A small pump in a mopping robot connects to a removable water tank that slides in beneath it. Each of its two ports needs a seal that closes by itself. Heights are from the tank's top face.

- Pump spigot: 4 mm outside, 2 mm bore, pointing down, from 4.3 mm (the pump's underside) to 1.3 mm.
- It stands in the middle of a 6.2 mm hole through the robot's floor, which spans 1.3 to 4.3 mm.
- The tank's port is a 2.4 mm hole in a flat face. The tank arrives horizontally, and its edge must not catch the seal.
- The seal stays on the pump when the tank is out.
- Clean water, almost no pressure, daily use.
- Two per robot: 600,000 a year.

The tank only slides past, so the seal has to make its own pressure. A soft silicone nipple does this; silicone stands water and keeps its spring. It is pressed in a rubber mould.

Its upper part is a cup, 3 mm deep with a 3.5 mm bore, stretched by 0.5 mm over the 4 mm spigot. A stretch of 0.1 mm would be too little to keep it on: a rubber mould holds such a bore to about ±0.1 mm, so some seals would sit loose and could drop off when the tank is out. Outside it is 5.7 mm, which the spigot stretches to 6.0 mm; the floor's 6.2 mm hole steadies it against the sliding tank.

Below the spigot, 1.8 mm of rubber with a 2 mm bore reach down to 0.5 mm beneath the tank's face. The tank presses them by that 0.5 mm, or 28%.

The end narrows from 5.7 to 4.4 mm over its last 1.5 mm, so the tank's edge meets a slope. But this slope stands 67° to the tank's travel, and lifts the rubber only if the friction coefficient is below 0.43; dry silicone on plastic can exceed that, and a square edge then catches the seal. So the tank's designer is asked for a bevel on its leading top edge, 1 mm high and 2 mm long, which slides under the seal's end. It stands 27° to the travel, and lifts the rubber up to a friction coefficient of 2. The flat end leaves a sealing ring 1 mm wide round the 2.4 mm port.

The model below shows the seal as moulded, before the spigot stretches it, and without the tank.

CAD program (build123d, mm):

```python
"""Water seal, upright as on the pump. The tank's top face is at z = 19.7."""

from build123d import *

PLATE = 21
FLOOR = PLATE + 3
TANK_Z = (3.8, 18.1, 19.7)
ADD = Mode.ADD


def polygon(points, r=0):
    area = sum(a[0] * b[1] - b[0] * a[1] for a, b in zip(points, [*points[1:], points[0]]))
    with BuildSketch() as sketch:
        Polygon(*(points if area > 0 else points[::-1]), align=None)
        if r:
            fillet(sketch.vertices(), r)
    return sketch.sketch


def turned(profile, centre=(0, 0), mode=ADD):
    """Revolves (radius, z) points about an upright axis."""
    section = polygon(profile).moved(Location((*centre, 0)) * Plane.XZ.location)
    return revolve(section.faces(), Axis((*centre, 0), (0, 0, 1)), mode=mode)


face = TANK_Z[2] - 0.5
with BuildPart() as part:
    # the cup is moulded 0.5 mm tighter than the pump's 4 mm spigot, which stretches its outside to 6.0 mm
    turned([(1, face), (2.2, face), (2.85, PLATE - 0.3), (2.85, FLOOR), (1.75, FLOOR), (1.75, PLATE), (1, PLATE)])

result = part.part
```
